A stereo depth camera looks out through the black skirt of an indoor robot, and this pane closes its opening against dust, mop water and shoes. The opening is 88 × 15 mm with 4 mm corners. Round it, in the outside of the skirt, is a flat seat 1.2 mm deep, which leaves clear room of 96.8 × 22.8 mm with 7.4 mm corners, centred on the opening. The camera works in near infrared, and guests should not notice it. No tool should be needed to fit the pane. Quantity: 1,500 a year.

The pane must pass infrared and still look black, so I choose dark infrared-clear acrylic. It comes as sheet, and a laser cuts the outline with a clean edge and no tooling.

At 96 × 22 mm with 7 mm corners it has 0.4 mm of gap all round in its seat. It overlaps the opening by 4 mm at each end and 3.5 mm above and below, which is room for a frame of adhesive tape. There are no holes or screws near the lenses.

The sheet is 2 mm thick, stiff enough over a gap only 15 mm high. In the 1.2 mm seat its face stands 0.8 mm proud, before the tape.

The model, in build123d:

```python
"""Lower window."""

from build123d import *

LOWER_WINDOW = (96, 22)
WINDOW_T = (2, 5)


def pad(plane, points, size, height, taper=0, radius=0, mode=Mode.ADD):
    """Round (size is a diameter) or rectangular bosses, pockets or holes, grown from a plane."""
    with BuildSketch(plane) as outline:
        with Locations(*points):
            if not isinstance(size, tuple):
                Circle(size / 2)
            elif radius >= min(size) / 2:
                SlotOverall(max(size), min(size), rotation=90 * (size[1] > size[0]))
            elif radius:
                RectangleRounded(*size, radius)
            else:
                Rectangle(*size)
    return extrude(outline.sketch, height, dir=plane.z_dir, taper=taper, mode=mode)


with BuildPart() as pane:
    pad(Plane.XY, [(0, 0)], LOWER_WINDOW, WINDOW_T[0], radius=7)

result = pane.part
```
